A small sensor junction box, 96 × 30 mm at its base with two M4 fixing holes 86 mm apart, needs a support beside a linear axis; 200 supports are needed a year. Two M5 screws, 30 mm apart, are available on a flat clamp plate. From that plate's top and the screws' line, an energy chain begins 25 mm away on the outer side and stands 9.3 mm high, and the box must sit above its edge, centred 37.5 mm out, with its long side parallel to the chain. The box weighs 90 g and carries light sensor leads that are plugged in by hand; the hall is dry.

The box must step over the chain, and it weighs almost nothing. A Z-shaped piece of 2 mm stainless 304 does this with two bends and needs no coating.

The foot takes the two M5 screws in 5.5 mm holes. The sheet then rises so that the shelf's underside lies 18 mm above the clamp plate, which leaves 8.7 mm between sheet and chain. The box's M4 x 12 screws pass its 6 mm flange and the sheet and stand out 4 mm below their nuts' seat, so the least gap over the chain is 4.7 mm. Both bends have a 2 mm inner radius.

The upper leg is 38 mm deep, so the 30 mm box stands wholly on flat metal with its outer side flush with the shelf's edge. A width of 104 mm gives the 96 mm box 4 mm at each end. Its two 4.5 mm holes go right through, so M4 screws and nuts hold the box and no threads are needed in thin sheet.

The model, in build123d:

```python
"""Distributor shelf, which carries the junction box.
z = 0 is the clamp plate's top. x runs outward, over the chain, from the foot's inner edge; the M5 screws' line lies at x = 9.5."""

import math
from build123d import *

CLEAR = {4: 4.5, 5: 5.5, 6: 6.6, 8: 9}
TRAY_WALL = 2.5
X_TRAY = dict(w=130, slot=25, length=1622, start=220, centre=-173, z=0)
HANGER_HOLES = (30, -90)
TRAY_CLAMP_W = 34
THIN_T = 2
SHEET_CORNER = 2
SHELF_L, SHELF_LEGS = 104, [(18, 90, THIN_T), (12, -90, THIN_T), (38, 0, 0)]
DISTRIBUTOR = (96, 30, 18)
DISTRIBUTOR_HOLES = 86
UP = (0, 0, 1)
BELOW = (Align.CENTER, Align.CENTER, Align.MAX)


def sin(degrees):
    return math.sin(math.radians(degrees))


def cos(degrees):
    return math.cos(math.radians(degrees))


def seat(point, way):
    """The place of a screw or hole whose mouth is at point and which runs along way."""
    return Location(Plane(point, z_dir=-Vector(way)))


def holes(mouths, way, *steps):
    """Stepped holes; each step is (diameter, depth)."""
    with Locations(*[seat(p, way) for p in mouths]):
        for d, depth in steps:
            Cylinder(d / 2, depth, align=BELOW, mode=Mode.SUBTRACT)


def block(x0, x1, y0, y1, z0, z1, mode=Mode.ADD):
    with Locations(((x0 + x1) / 2, (y0 + y1) / 2, (z0 + z1) / 2)):
        Box(abs(x1 - x0), abs(y1 - y0), abs(z1 - z0), mode=mode)


def strip(legs, t, plane, heading=0):
    """The section of a bent strip. It starts at the origin; its metal lies to the left of its first face."""
    sides, at = ([], []), Vector(0, 0)
    for straight, bend, r in legs:
        way, left = Vector(cos(heading), sin(heading)), Vector(-sin(heading), cos(heading))
        end = at + way * straight
        centre = end + left * (r + t if bend > 0 else -r)
        for side, lift in zip(sides, (left * 0, left * t)):
            side.append((at + lift, end + lift))
            if bend:
                side.append(tuple(centre + (end + lift - centre).rotate(Axis.Z, bend * k / 2) for k in range(3)))
        at, heading = sides[0][-1][-1], heading + bend
    with BuildSketch(plane) as sketch:
        with BuildLine():
            for points in sides[0] + sides[1]:
                Line(*points) if len(points) == 2 else ThreePointArc(*points)
            Line(sides[0][0][0], sides[1][0][0])
            Line(sides[0][-1][-1], sides[1][-1][-1])
        make_face()
    return sketch.sketch


TRAY_SIDE = X_TRAY["centre"] + X_TRAY["w"] / 2
TRAY_CLAMP_Y = TRAY_SIDE - TRAY_WALL + TRAY_CLAMP_W / 2
SHELF_Y = TRAY_CLAMP_Y + TRAY_CLAMP_W / 2 - 4
SHELF_RISE = SHELF_LEGS[1][0] + 3 * THIN_T
SHELF_REACH = SHELF_LEGS[0][0] + 3 * THIN_T + SHELF_LEGS[2][0] - DISTRIBUTOR[1] / 2
SHELF_HOLES = [*[(SHELF_Y - HANGER_HOLES[1], side * HANGER_HOLES[0] / 2, 0, UP, CLEAR[5]) for side in (-1, 1)],
               *[(SHELF_REACH, side * DISTRIBUTOR_HOLES / 2, SHELF_RISE, UP, CLEAR[4]) for side in (-1, 1)]]
legs = SHELF_LEGS
t = THIN_T
width = SHELF_L
drilled = SHELF_HOLES
notch = None

with BuildPart() as part:
    extrude(strip(legs, t, Plane.XZ), width / 2, both=True)
    if notch:
        block(*notch, Mode.SUBTRACT)
    fillet([edge for edge in part.edges().filter_by(GeomType.LINE) if abs(edge.length - t) < 1e-4], SHEET_CORNER)
    for x, y, z, way, d in drilled:
        holes([(x, y, z)], way, (d, t))

result = part.part
```
